At a robot's elbow a cast housing turns close to a metal clamp, and something must keep the two from ever scraping. The clamp's flat face runs from 92.6 to 115 mm diameter; the housing's end face, 0.7 mm away, from 110.8 to 118 mm. A rubber band with a 115 mm bore surrounds the gap. The joint turns at up to 180°/s, in both directions, and its own bearing carries the load, so only chance contact is expected. No grease can be supplied there, and the joint is not opened for years. 4,000 are needed a year.

Chance contact without grease, for years, calls for a material that slides dry on bare metal and on paint. PTFE does, and the speed is low: 180°/s at 57 mm radius is 0.18 m/s.

The ring is a flat washer, 0.5 mm thick in a gap of 0.7 mm. The remaining 0.2 mm keeps it from being squeezed, so it adds no friction to the joint. Outside it measures 114.8 mm, and the rubber band centres it with 0.1 mm of play; it needs no groove and no glue. Inside it is 107 mm. That lies within the housing's 110.8 mm edge, so the edge always meets plastic and never the clamp.

I turn it from PTFE tube and part it off. The material is soft and the shape simple, and a tube wastes less than sheet would.

CAD program (CadQuery, mm):

```python
"""Medium slide ring."""

import cadquery as cq

BAND = 1.5
SLIDE_RING = 0.5
SEAM_GAP = 0.2
R = 59

result = (
    cq.Workplane("XY")
    .workplane(offset=-SEAM_GAP - SLIDE_RING)
    .circle(R - BAND - 0.1)
    .circle(R - 5.5)
    .extrude(SLIDE_RING)
)
```
